Beside the seat of a small drone we need a side wall with an armrest deck, on the port side. Heights are from the floor frame's top, widths from the centre line, and lengths from the front rib. The foot rests on a keel beam whose middle is 200 mm out. The deck is 240 mm up and runs outboard to the curved hull, stopping 4 mm short for a bead of adhesive. Ribs support it at 0, 445 and 970 mm, and a bulkhead leaning 13° aft closes the rear at about 1,000 mm.

A belt anchor, 50 mm long and 9.5 mm thick, rises through the foot at 780 mm, 217 mm out. A 125 mm inspection port goes in the wall at 375 mm, and an M25 charging socket above it at 390 mm. Arms lean on the deck, and a canopy latch pulls on it through a spreader plate. We make 60 yearly in damp conditions.

Foot, wall and deck can be one folded sheet, with no seams to seal or align. I use 5052, which bends well and resists damp, 1.21 mm thick. The two folds have a 1.5 mm inside radius and stiffen the edges, while the ribs carry the deck.

The wall stands 290 mm from the centre line. That leaves an 89 mm wide foot, whose inner 12 mm is glued on the keel beam, and a deck about 150 mm wide at its broadest. The deck's outer edge is cut to the hull's inside line, less the 4 mm for adhesive. The rear edge slopes to follow the bulkhead and stays about 10 mm clear of it.

The laser cuts every opening in the flat: 125 mm for the port, 25.5 mm for the charging socket and a 60 × 19.5 mm window round the belt anchor. That window leaves 5 mm all round, so the belt's pull never reaches the thin sheet.

CAD program (FreeCAD, mm):

```python
"""Port console. x runs outboard from the centre line, y aft and z up; the origin lies 790 mm aft of the front rib and 460 mm below the floor frame's top. The blank is drawn for starboard, with y forward, then mirrored."""

import math
import FreeCAD as App
import Part
from FreeCAD import Vector

SIDES = (-1, 1)  # port, starboard
AFT = Vector(1, 0, 0)


def sin(angle):
    return math.sin(math.radians(angle))


def cos(angle):
    return math.cos(math.radians(angle))


def tan(angle):
    return math.tan(math.radians(angle))


HULL = [
    (-1375, 0, 630, 630, 630, 0, 0),
    (-1375, 165, 590, 630, 680, -0.05, -0.1),
    (-1230, 305, 415, 630, 860, -0.05, -0.05),
    (-900, 440, 305, 630, 1068, 0, 0.05),
    (-450, 462, 210, 640, 1372, 0.05, 0.1),
    (0, 445, 245, 690, 1440, -0.08, 0.15),
    (380, 418, 285, 800, 1456, -0.02, 0.2),
    (760, 372, 355, 930, 1390, 0.05, 0.1),
    (1100, 325, 575, 1080, 1325, 0.1, 0.1),
    (1400, 265, 850, 1140, 1300, 0.1, 0.1),  # the tail from here on
    (1590, 130, 1080, 1180, 1260, 0, 0),
    (1590, 0, 1180, 1180, 1180, 0, 0),
]
SHELL_T = 5
BED_GAP = 4
CONSOLE_T = 1.21
RAIL_Y = 200
TUBE = 25.4
FLOOR_Z = 460
FLOOR_BEAMS = (-790, -345, 55, 180)
DECK_Z = 700
CONSOLE_X = FLOOR_BEAMS[0] - 15
CONSOLE_Y = 290
HAND_HOLE = 125
CONSOLE_HOLE = (-415, 565)
FRONT_INLET = (-400, 668)
INLET_D = 25
LAP_ANCHOR = (-10, 486)
LUG_T = 9.53
LAP_Y = RAIL_Y + TUBE / 2 + LUG_T
FOLDS = {
    "console": (CONSOLE_T, 1.5, [(RAIL_Y + 1, FLOOR_Z + CONSOLE_T / 2), (CONSOLE_Y, FLOOR_Z + CONSOLE_T / 2), (CONSOLE_Y, DECK_Z - CONSOLE_T / 2), (470, DECK_Z - CONSOLE_T / 2)]),
}


def outline(corners):
    """A face through corners (x, y) or (x, y, radius)."""
    spots = [Vector(c[0], c[1], 0) for c in corners]
    arcs, ends = [], []
    for i, corner in enumerate(corners):
        spot = spots[i]
        if len(corner) == 2:
            arcs.append(None)
            ends.append((spot, spot))
            continue
        radius = corner[2]
        back = spots[i - 1] - spot
        ahead = spots[(i + 1) % len(spots)] - spot
        back.normalize()
        ahead.normalize()
        half = math.degrees(back.getAngle(ahead)) / 2
        inward = back + ahead
        inward.normalize()
        start = spot + back * (radius / tan(half))
        end = spot + ahead * (radius / tan(half))
        middle = spot + inward * (radius / sin(half) - radius)
        arcs.append(Part.Arc(start, middle, end).toShape())
        ends.append((start, end))
    edges = []
    for i, arc in enumerate(arcs):
        if arc:
            edges.append(arc)
        edges.append(Part.makeLine(ends[i][1], ends[(i + 1) % len(ends)][0]))
    return Part.Face(Part.Wire(edges))


def oblong(length, width, radius):
    x, y = length / 2, width / 2
    return outline([(-x, -y, radius), (x, -y, radius), (x, y, radius), (-x, y, radius)])


def rod(start, direction, d, length):
    return Part.makeCylinder(d / 2, length, start, direction)


def band(line, thickness, radius):
    """The section of a strip that follows a line, with round bends."""
    spots = [Vector(x, y, 0) for x, y in line]
    ways = [b - a for a, b in zip(spots, spots[1:])]
    for way in ways:
        way.normalize()
    faces = []
    for side in SIDES:
        corners = []
        for spot, a, b in zip(spots, ways[:1] + ways, ways + ways[-1:]):
            corner = spot + Vector(0, 0, side).cross(a + b) * (thickness / 2 / (1 + a.dot(b)))
            turn = side * a.cross(b).z
            corners.append((corner.x, corner.y, radius + thickness * (turn < 0)) if abs(turn) > 1e-6 else (corner.x, corner.y))
        faces.append(corners)
    return outline(faces[0] + faces[1][::-1])


def folded(name, y0, y1):
    """A folded sheet from y0 to y1."""
    thickness, radius, line = FOLDS[name]
    section = band(line, thickness, radius).rotated(Vector(0, 0, 0), Vector(1, 0, 0), 90)
    return section.translated(Vector(0, y0, 0)).extrude(Vector(0, y1 - y0, 0))


def skin_point(s, turn):
    """The hull's surface, s rows from the nose and at an angle round its section."""
    rows = [[2 * a - b for a, b in zip(HULL[0], HULL[1])], *HULL, [2 * a - b for a, b in zip(HULL[-1], HULL[-2])]]
    f = s % 1
    weights = ((1 - f) ** 3, 3 * f**3 - 6 * f**2 + 4, -3 * f**3 + 3 * f**2 + 3 * f + 1, f**3)
    x, half, keel, beam, crown, above, below = (sum(w * row[i] for w, row in zip(weights, rows[int(s):])) / 6 for i in range(7))
    rise, skew = sin(turn), (keel + crown - 2 * beam) / (crown - keel)
    full = 1 + rise**2 * (above + below + (above - below) * rise) / 2
    return Vector(x, half * cos(turn) * full, (keel + crown + (crown - keel) * (rise - skew) / (1 - skew * rise)) / 2)


def skin_spot(s, turn, step=0.001):
    """A point of the hull and its outward normal."""
    normal = (skin_point(s, turn + 1) - skin_point(s, turn - 1)).cross(skin_point(s + step, turn) - skin_point(s - step, turn))
    normal.normalize()
    return skin_point(s, turn), normal


def skin_sections(count=45, around=32, tip=0.08):
    """Points and outward normals of the sections from nose to tail."""
    return [[skin_spot(tip + (len(HULL) - 1 - 2 * tip) * i / (count - 1), 360 * k / around - 67.5) for k in range(around)] for i in range(count)]


def skin(proud):
    """The solid hull, grown or shrunk evenly."""
    sections = [[spot + normal * proud for spot, normal in section] for section in skin_sections()]
    for end in (0, -1):
        x = sum(p.x for p in sections[end]) / len(sections[end])
        sections[end] = [Vector(x, p.y, p.z) for p in sections[end]]
    wires = []
    for section in sections:
        curve = Part.BSplineCurve()
        curve.interpolate(Points=section, PeriodicFlag=True, Parameters=[float(k) for k in range(len(section) + 1)])
        wires.append(Part.Wire([curve.toShape()]))
    return Part.makeLoft(wires, True, False, False, 8)


def skin_section(frame, proud=-SHELL_T - BED_GAP):
    """The hull's inside in the xy plane of a frame, in that frame's coordinates."""
    plane = Part.makePlane(5000, 5000, Vector(-2500, -2500, 0)).transformed(frame.toMatrix())
    return skin(proud).common(plane).Faces[0].transformed(frame.inverse().toMatrix())


def mirrored(piece):
    return piece.mirror(Vector(0, 0, 0), Vector(0, 1, 0))


def console():
    """Floor strip, wall and side deck in one; x runs outboard and y forward."""
    deck = skin_section(App.Placement(Vector(0, 0, DECK_Z), App.Rotation(Vector(0, 0, 1), 90)))
    part = folded("console", -255, -CONSOLE_X)
    part = part.cut(rod(Vector(CONSOLE_Y - 5, -CONSOLE_HOLE[0], CONSOLE_HOLE[1]), AFT, HAND_HOLE, 10))
    slot = oblong(LUG_T + 10, 60, 3).translated(Vector(LAP_Y - LUG_T / 2, -LAP_ANCHOR[0], FLOOR_Z - 1))
    part = part.cut(slot.extrude(Vector(0, 0, CONSOLE_T + 2)))
    part = part.common(deck.extrude(Vector(0, 0, DECK_Z + 1)))
    corners = [(-203, FLOOR_Z - 1), (-203, FLOOR_Z + 12), (-255, DECK_Z - 12), (-260, DECK_Z - 12), (-260, FLOOR_Z - 1)]
    end = Part.Face(Part.makePolygon([Vector(0, y, z) for y, z in corners + corners[:1]]))
    return part.cut(end.extrude(Vector(500, 0, 0)))


blank = mirrored(console())
part = blank.cut(rod(Vector(CONSOLE_Y - 5, *FRONT_INLET), AFT, INLET_D + 0.5, 10))

result = part.removeSplitter()
Part.show(result)
```
